A gripping jaw hangs on an upright 40 mm pin and turns through 34°. Its upper and lower plates run against the flanges of bronze bushes, 69 mm across. The welded jaw never comes out exactly to size, so this part fills the gap between a flange and a plate and leaves 0.5 mm to run in. The gap to fill is nominally 2 mm and varies from 0 to 4 mm. The plate reaches at least 85 mm from the pin's axis. Half of a one-tonne load and the jaw's own weight press on one such place with about 6 kN. There is grease, and mud outside; 120 are needed a year.

This is a thrust washer that also sets the play. I give it the flange's own diameter, 69 mm, so that the whole flange bears and nothing sticks out to catch mud.

The hole is 40.3 mm, which slips over the 40 mm pin and keeps the washer centred. The area is 0.785 × (69² − 40.3²) = 2,462 mm², so 6 kN presses with 2.4 MPa. Mild steel is ample, and it runs well against bronze.

It is laser cut from S235 sheet and zinc plated. The pack is nominally 2 mm thick; leaves of 1 and 0.5 mm with the same outline make it up to suit jaws that come out wider or narrower.

The part in build123d (millimetres):

```python
"""Jaw shim."""

from build123d import *

SHIM = 2  # the nominal pack; it is made up of 1 and 0.5 leaves to suit the welded jaw, 0 to 4 thick, and is drawn as one leaf
SEAT_PLAY = 0.3
BIG_PIN = 40
PIVOT_TUBE = 70


def plate(shape, thickness, holes=()):
    """A cut plate on z = 0, with through holes (x, y, diameter)."""
    with BuildPart() as part:
        extrude(shape, amount=thickness)
        for x, y, diameter in holes:
            with Locations((x, y)):
                Hole(diameter / 2)
    return part.part


pin = BIG_PIN
flange = PIVOT_TUBE - 1

with BuildSketch() as shape:
    Circle(flange / 2)

result = plate(shape.sketch, SHIM, [(0, 0, pin + SEAT_PLAY)])
```
